A wafer robot's arm turns on a shaft that rises out of its column. We need the housing that carries the shaft's two bearings and moves up and down with them. Datum: the shaft's axis, z = 0 on the carriage plate that it stands on.

- Yearly need: 40.
- Bearings: 60 x 78 x 10, at z 0 to 10 and z 408 to 418. The shaft is 60 across.
- Carriage plate: 15 thick with a 74 hole. It can be reached from below for fixing.
- The housing slides 270 through a fixed 102 hole in the column's top, which lies at z 400 to 415 with the lift down and at z 130 to 145 with it up. It must not touch, and the gap must stay narrow, as it holds back the drives' dust.
- The arm's flange, 88 across, turns at z 420.
- Load: arm and wafer, taken as 5 kg at 300 from the axis. Any tilt shows at the wafer, 582 out, which is placed within 0.2.

A round tube of one outside size suits a housing that slides through a fixed hole. At 100 across it leaves 1 all round, at every height of the lift.

It is drawn 6061-T6 tube, 418 long, faced and bored on the lathe, then anodised with the bearings' seats masked. Each end has a seat 78 across and 10 deep. Between them the bore is 72, which gives each bearing a shoulder of 3 and clears the shaft by 6.

The bearings' middles are 408 apart, so the arm's 5 x 9.81 x 0.3 = 15 N m presses each sideways with 15/0.408 = 37 N. The 14 mm wall keeps the tube stiff: under the upper bearing's 37 N the shaft tilts by 37 x 408²/(3 x 69,000 x 3,590,000) = 0.000008 rad, or 0.005 mm at the wafer.

Four M5 threads in the lower end take screws from under the carriage plate. They lie on an 89 circle, in the middle of the 11 mm of metal outside the seat.

CAD program (OpenSCAD, mm):

```openscad
// Quill. Here z counts from the floor, with the lift down: the carriage plate's top, the brief's z = 0, lies at 380.

$fn = 180;
eps = 0.01;

BEARING_6812 = [60, 78, 10];
CARRIAGE_Z = [365, 380];
QUILL_D = 100;
QUILL_BORE = 72;
QUILL_Z = [CARRIAGE_Z[1], 798];

// Cap screws M5 x 20: grip is the thickness that they clamp, as their heads are sunk 6 into the underside of the 15 thick carriage plate
SCREW_D = 5;
SCREW_PITCH = 0.8;
SCREW_LENGTH = 20;
SCREW_GRIP = 9;
SCREW_RING_D = 89;
SCREW_COUNT = 4;

low = QUILL_Z[0];
high = QUILL_Z[1];
seat = BEARING_6812[1] / 2;
width = BEARING_6812[2];

// Tapped hole, upwards from its mouth: the thread runs 1.5 pitches past the screw's tip, the core hole 2 pitches further.
module tap(d, pitch, length, grip) {
    depth = length - grip + 1.5 * pitch;
    translate([0, 0, -eps]) {
        cylinder(d = d, h = depth + eps);
        cylinder(d = d - pitch, h = depth + 2 * pitch + eps);
    }
}

difference() {
    rotate_extrude()
        polygon([
            [seat, low],
            [QUILL_D / 2, low],
            [QUILL_D / 2, high - 1],
            [QUILL_D / 2 - 1, high],
            [seat, high],
            [seat, high - width],
            [QUILL_BORE / 2, high - width],
            [QUILL_BORE / 2, low + width],
            [seat, low + width]
        ]);

    for (k = [0 : SCREW_COUNT - 1])
        rotate([0, 0, 45 + k * 360 / SCREW_COUNT])
            translate([SCREW_RING_D / 2, 0, low])
                tap(SCREW_D, SCREW_PITCH, SCREW_LENGTH, SCREW_GRIP);
}
```
